The wiring of a solenoid valve ends in this housing on top of the valve body, which keeps hose water (IP65) off a 50 x 22 mm terminal board. From the middle of the body's top, M4 screws fix it at (±9, ±16.5) over a 1 mm gasket, coil leads rise from wells at x 32 to 43 on both sides, and M6 mounting bolts in 11 mm counterbores at (±27, ±23) must stay reachable from above; inside, the board takes M3 screws at (±12.5, 6.5) and an M4 earth screw is needed. One cable comes in through an M20 x 1.5 gland at either end, with a plug in the other, a lid is held by M3 screws at (±43.3, ±16.3), and box and lid may together rise 47 mm; make 20,000 a year.

This box needs strong threads at both ends and has to join the earth circuit, so it is die-cast in aluminium A380, then drilled and tapped.

The mounting bolts give it its waist. There the rim is 15 mm from the centre line and the counterbores begin at 17.5, so a key passes. Side walls and floor are 3 mm thick. Inside and outside lean the same way by 1 degree, which keeps the walls even.

The ends are thicker: 6 mm remain behind each gland's machined face, four turns of M20 x 1.5. The same thick corners take the lid's screws.

Underneath, pads 0.8 mm high round the M4 screws stop the 1 mm gasket at 20% squeeze. Holes of 8 mm in the floor, at x ±34.5, open into the wells and let the leads up. Bosses carry the board 5.2 mm above the floor, and the earth screw has its own boss, tied to the wall.

The part in CadQuery (millimetres):

```python
"""Terminal box."""

import cadquery as cq

BOX_SCREW_X = 9
BOX_SCREW_Y = 16.5
DRAFT = 1
BOX = [(15.5, 24.5), (23.5, 15), (30.5, 15), (33, 20), (47, 20)]  # a quarter of its outline, waisted to clear the bolts
BOX_H, BOX_R = 37, 2
ROOM, ROOM_R, ROOT_R = [(14, 21.5), (22, 12), (32.5, 12), (34.5, 13.5), (40.5, 13.5)], 3, 0.8
GASKET_GAP = 0.8
FLOOR_Z = 3.8
PAD_D = 7.5
ENTRY_THREAD, ENTRY_Z, ENTRY_X, ENTRY_FACE_D = 20, 21, 46.2, 28  # M20 x 1.5
BOARD_Z = 9
BOSS_D = 7
BOARD_HOLES = [(-12.5, 6.5), (12.5, 6.5)]
RISER_X, RISER_D = 34.5, 8  # way of the coil leads through the floor
EARTH_AT, EARTH_Z, EARTH_D = (0, 16), 12, 8
LID_SCREW_X = 43.3
LID_SCREW_Y = 16.3
LID_TAP_DEPTH, LID_DRILL_DEPTH = 8, 10  # M3


def four(x, y):
    return [(x, y), (-x, y), (-x, -y), (x, -y)]


BOX_SCREWS = four(BOX_SCREW_X, BOX_SCREW_Y)
LID_SCREWS = four(LID_SCREW_X, LID_SCREW_Y)
RISERS = [(-RISER_X, 0), (RISER_X, 0)]


def level(z):
    return cq.Workplane("XY", origin=(0, 0, z))


def outline(quarter, radius):
    """A rounded outline from its first quarter."""
    half = quarter[::-1] + [(-x, y) for x, y in quarter]
    points = half + [(-x, -y) for x, y in half]
    return cq.Sketch().polygon(points + points[:1]).vertices().fillet(radius).reset()


def box_room():
    room = level(BOX_H).placeSketch(outline(ROOM, ROOM_R)).extrude(FLOOR_Z - BOX_H, taper=DRAFT)

    # bosses for the board
    bosses = level(BOARD_Z).pushPoints(BOARD_HOLES).circle(BOSS_D / 2)
    room = room.cut(bosses.extrude(FLOOR_Z - BOARD_Z, taper=-3 * DRAFT))

    # earth boss, tied to the wall
    x, y = EARTH_AT
    r = EARTH_D / 2
    earth = (
        level(EARTH_Z)
        .moveTo(x - r, ROOM[0][1])
        .lineTo(x - r, y)
        .threePointArc((x, y - r), (x + r, y))
        .lineTo(x + r, ROOM[0][1])
        .close()
        .extrude(FLOOR_Z - EARTH_Z, taper=-3 * DRAFT)
    )
    return room.cut(earth).faces("<Z").edges().fillet(ROOT_R)


def box_casting():
    box = level(BOX_H).placeSketch(outline(BOX, BOX_R)).extrude(GASKET_GAP - BOX_H, taper=DRAFT)
    box = box.cut(box_room())

    # pads that limit the gasket's squeeze
    pads = level(GASKET_GAP).pushPoints(BOX_SCREWS).circle(PAD_D / 2)
    box = box.union(pads.extrude(-GASKET_GAP, taper=5 * DRAFT))

    # lead holes
    leads = level(GASKET_GAP).pushPoints(RISERS).circle(RISER_D / 2)
    return box.cut(leads.extrude(FLOOR_Z - GASKET_GAP, taper=4 * DRAFT))


box = (
    box_casting()
    .copyWorkplane(level(BOX_H))
    .pushPoints(LID_SCREWS)
    .cboreHole(3 - 0.5, 3, LID_TAP_DEPTH, LID_DRILL_DEPTH)
)
for places, d, top in ((BOX_SCREWS, 4.5, FLOOR_Z), (BOARD_HOLES, 3, BOARD_Z), ([EARTH_AT], 4, EARTH_Z)):
    box = box.cut(level(0).pushPoints(places).circle(d / 2).extrude(top))
for side in (-1, 1):  # cable entries
    entry = cq.Workplane("YZ", origin=(side * ENTRY_X, 0, ENTRY_Z))
    box = box.cut(entry.circle(ENTRY_FACE_D / 2).extrude(side * 2))
    entry = cq.Workplane("YZ", origin=(side * ENTRY_X, 0, ENTRY_Z))
    box = box.cut(entry.circle(ENTRY_THREAD / 2).extrude(-side * 10))

result = box
```
